- Holds the camera in the sloping nose of a small racing quadcopter.
- Measure up the slope from the nose's lower edge, and in depth behind its front plane. The nose leans back 35°.
- Camera: 14 x 14 mm body from depth 5.4 to 9.3; lens 6.4 mm across, centred 17 mm up. It goes in from behind.
- Nose opening: 18 mm wide from 1.1 to 16.5 mm up, narrowing to 14.2 mm at 26.3 and to a point at 28.7. Its rim is 1.8 mm deep, and the pod must not pass out through it.
- Behind the rim the upper body is 20.2 mm wide inside. The lower body's walls stand 18 mm apart and end level, 4.5 mm above the nose's lower edge (measured upright), and can carry the pod.
- A thin cover plate is stuck on the pod's face inside the opening.
- Foam pushes the camera forward; firm stops behind it take knocks.
- Cooling air from below must pass under the camera.
- Outdoors, dry. Yearly need: 300.

The foam's push has to end at the rim, so the pod gets shoulders 19.8 mm wide behind an 18 mm opening: 0.9 mm of overlap on each side. Their undersides are cut level to stand on the lower body's walls.

The pod runs from depth 1.8 to 8.4 mm. The camera therefore stands 0.9 mm out of its back, where the foam and the stops reach it directly. The pocket is 14.4 mm square, 0.2 mm loose all round. Its side walls end 20 mm up, because the crown above narrows to 14.2 mm and leaves no room for a wall beside the camera. About 10 mm of each side is still held.

A 7 mm hole clears the lens by 0.3 mm. Under the pocket a duct 13 mm wide, open at the bottom and back, lets the air past, with 1.1 mm left between the two.

PA12 is printed from powder, standing on the face that takes the cover plate, with the pocket upward.

CAD program (CadQuery, mm):

```python
"""Camera pod. In the nose's coordinates, with its face on z = 0."""

import math
import cadquery as cq

SEAM = 20  # height at which the lower body's walls end, on the same scale as NOSE_Z
WALL = 0.9
PLAY = 0.2  # between printed pieces
ROOM = 0.3  # where the errors of two printed pieces add up
LEAD_IN = 0.4  # where printed pieces go together
TOP_HALF = 11
NOSE_Y, NOSE_Z, CAMERA_TILT = -39.7, 15.5, 35  # the nose's lower edge, and its lean
NOSE = cq.Plane((0, NOSE_Y, NOSE_Z), (1, 0, 0), (0, -math.cos(math.radians(CAMERA_TILT)), math.sin(math.radians(CAMERA_TILT))))
RIM_DEPTH, RIM_W = 1.8, 1.1
LAP_HALF = TOP_HALF - WALL - PLAY
LENS_UP = 17
LENS_HOLE_D = 7
CAMERA_W = 14
CAMERA_CORNER_R = 1
CAMERA_FRONT = 5.4
POD_BACK, POD_SHOULDER_UP = 8.4, 16
POD_SIDE_UP = 20  # the pocket's side walls end here, where the crown narrows
POD_CROWN = [(8.8, 17), (7.1, 26.1), (0, 28.4)]  # across and up the nose
DUCT_W, DUCT_DEPTH = 13, 5  # cooling air passes under the camera


def both_sides(half):
    """An outline that is symmetric about its second axis, from its right half."""
    return half + [(-a, b) for a, b in reversed(half) if a]


def on_nose(across, up, depth=0.0):
    return NOSE.toWorldCoords((across, up, -depth)).toTuple()


length, pocket = POD_BACK - RIM_DEPTH, CAMERA_W + 2 * PLAY
seam_up = lambda depth: (SEAM + PLAY / 2 - on_nose(0, 0, depth)[2]) / NOSE.yDir.z

camera = (
    cq.Workplane("XY", origin=(0, LENS_UP, RIM_DEPTH - CAMERA_FRONT))
    .rect(pocket, pocket)
    .extrude(-length)
    .edges("|Z and <Y")
    .fillet(CAMERA_CORNER_R)
)
side_openings = (
    cq.Workplane("XY", origin=(0, POD_SIDE_UP, RIM_DEPTH - CAMERA_FRONT))
    .rect(2 * LAP_HALF, LENS_UP + pocket / 2 - POD_SIDE_UP, centered=(True, False))
    .extrude(-length)
)
pod = (
    cq.Workplane("XY")
    .polyline(both_sides([(POD_CROWN[0][0], RIM_W + ROOM), *POD_CROWN]))
    .close()
    .extrude(-length)
    .cut(camera.union(side_openings))
    .edges("<Z")
    .chamfer(LEAD_IN / 2)
)

# shoulders: they stand on the belly's walls, behind the top shell's rim
shoulder = (
    cq.Workplane("YZ", origin=(pocket / 2 + LEAD_IN, 0, 0))
    .polyline([(seam_up(POD_BACK), -length), (POD_SHOULDER_UP, -length), (POD_SHOULDER_UP, 0), (seam_up(RIM_DEPTH), 0)])
    .close()
    .extrude(LAP_HALF - pocket / 2 - LEAD_IN)
)
pod = pod.union(shoulder).union(shoulder.mirror("YZ"))

duct = (
    cq.Workplane("XY", origin=(0, 0, RIM_DEPTH - DUCT_DEPTH))
    .rect(DUCT_W, LENS_UP - pocket / 2 - WALL - LEAD_IN / 2, centered=(True, False))
    .extrude(-length)
)
lens_hole = cq.Workplane("XY", origin=(0, LENS_UP, 0)).circle(LENS_HOLE_D / 2).extrude(-length)

result = pod.cut(duct).cut(lens_hole)
```
